Two opposite wheel arms of a robot are pushed apart by a spring that reaches from one to the other; 4,500 are needed a year. Its ends sit on 5 mm posts, 65 mm apart at rest and each leaning outward by 7°. Each end is clamped there between two rubber rings, 9 mm across and 3 mm thick, which are squeezed by 0.4 mm each. As both wheels rise by 32° the posts close to 42 mm and swing over to lean inward by 25°. The spring should push with about 8 N at rest and 33 N when closed, and must not take a permanent set. Taking the line between its ends as datum, a flat plate lies 8.2 mm above. A 1 mm wire rope runs parallel to that line, 10.5 mm to the spring's side and 1.8 mm lower, between two 9 mm posts 65 mm apart. A second spring works underneath. The robot runs outdoors in dry weather.

A V with a coil at its point gives a long, soft travel in a flat space. It is wound left-handed from 2.4 mm spring steel wire and nickel-finished. If it is plated after winding, it must be baked at about 200 °C within a few hours, or hydrogen from the bath may crack it under load.

The coil has a mean diameter of 16 mm and about 3.4 turns. At a pitch of 2.6 mm the turns lie free of each other. That makes it 11.2 mm high, and at rest it lies 1.9 mm under the plate.

Its middle stands 30 mm from the line of the eyes and moves out to 39 mm as they close. The far side of the coil then bears 33 N × 47 mm, or 1,140 MPa in this wire. The clamped eyes and the coil's curvature raise that to an estimated 1,410 MPa, against a yield near 1,520 MPa, so a set test is needed.

The legs arch over the rope and pass inside its posts. Each ends in an eye of 5.4 mm bore, bent back first so that the load lies on the curl.

The model, in build123d:

```python
"""Torsion spring."""

from collections import namedtuple
from math import cos, radians, sin
from build123d import *

PIVOT_Y = 30
DROOP = 7  # the arms hang so far at rest, and the posts lean outward with them
BARREL_D = 32
ANCHOR_FLAT = (21, 9.4, 0.8)  # the flat on an arm's round barrel that carries the post: long, wide, below the barrel's crown
MOUNT_RING = 3  # each of the two rubber rings, 75 Shore A
MOUNT_SQUEEZE = 0.4  # of each ring, when clamped
MOUNT_COLLAR = 2
SPRING_WIRE = 2.4  # as thick as the payload needs
COIL_TURNS = 3  # whole turns
COIL_PITCH = 2.6  # the turns lie free of each other
Coil = namedtuple("Coil", "radius reach beside above legs")
Leg = namedtuple("Leg", "coil_angle coil_straight eye_angle eye_straight elbows", defaults=[()])
UPPER_COIL = Coil(8, 30, -0.5, 0.7, (Leg(24, 5.5, 44, 4.5, [(18, -12, 5.5)]), Leg(18, 24, 42, 5)))
KNEE_R = 4.5
EYE_BORE = 5.4
EYE_NECK = 20  # the leg bends back so far before it curls, and the full load lies on the curl
EYE_ANGLE = 300
MOUNT_L = MOUNT_COLLAR + 2 * (MOUNT_RING - MOUNT_SQUEEZE) + SPRING_WIRE
MOUNT_EYE = (MOUNT_COLLAR + MOUNT_L) / 2
MOUNT_Z = BARREL_D / 2 - ANCHOR_FLAT[2]
SPRING_ARM = MOUNT_Z + MOUNT_EYE
SPRING_HALF = PIVOT_Y + SPRING_ARM * sin(radians(DROOP))
EYE_R = (EYE_BORE + SPRING_WIRE) / 2
LEG_OFFSET = EYE_R * (2 * cos(radians(EYE_NECK)) - 1)  # from the eye's middle
BOTH = (-1, 1)


def polar(radius, angle):
    return radius * cos(radians(angle)), radius * sin(radians(angle))


def coil_angle(coil):
    return 360 * COIL_TURNS + 180 - sum(leg.coil_angle for leg in coil.legs)


def coil_point(coil, share):
    """A place along the coil, from its low end, and its direction there; both ends run out level, into the legs."""
    angle = 270 - coil.legs[0].coil_angle - coil_angle(coil) * share
    middle = Vector(-coil.reach, coil.beside, coil.above + COIL_PITCH * coil_angle(coil) / 360 * (share - 0.5))
    return middle + polar(coil.radius, angle), Vector(*polar(1, angle - 90), COIL_PITCH / radians(360) / coil.radius * (0 < share < 1)).normalized()


def eye_point(coil, j, along, across):
    """A place in the plane of the eye on side j, which is square to its mount: along the leg from the eye's middle, and outward."""
    return (Pos(0, j * SPRING_HALF) * Rot(-j * DROOP, 0, 0) * Rot(0, 0, j * coil.legs[j > 0].eye_angle) * Pos(along, j * across)).position


def spring_leg(coil, j):
    """The wire's middle line on side j, from the coil to the tip of the eye."""
    (start, heading), sizes = coil_point(coil, j > 0), coil.legs[j > 0]
    elbows = [Vector(-reach, beside, above) for reach, beside, above in sizes.elbows]
    curl = [eye_point(coil, j, *polar(EYE_R, EYE_ANGLE * share - 90 - EYE_NECK)) for share in (0, 0.5, 1)]
    with BuildLine() as leg:
        knee, neck = (eye_point(coil, j, -back, -LEG_OFFSET) for back in (sizes.eye_straight, 2 * EYE_R * sin(radians(EYE_NECK))))
        FilletPolyline(start, start + heading * j * sizes.coil_straight, *elbows, knee, neck, radius=KNEE_R)
        TangentArc(neck, curl[0], tangent=neck - knee)
        ThreePointArc(*curl)
    return leg.line


coil = UPPER_COIL

arcs = round(coil_angle(coil) / 20)
legs = [spring_leg(coil, j) for j in BOTH]
with BuildPart() as spring:
    with BuildLine() as path:
        add(legs)
        for k in range(arcs):
            start, middle, end = (coil_point(coil, (k + share) / arcs) for share in (0, 0.5, 1))
            Spline(start[0], middle[0], end[0], tangents=[start[1], end[1]])
    wire = path.wire()
    with BuildSketch(Plane(wire @ 0, z_dir=wire % 0)):
        Circle(SPRING_WIRE / 2)
    sweep(path=wire)

result = spring.part
```
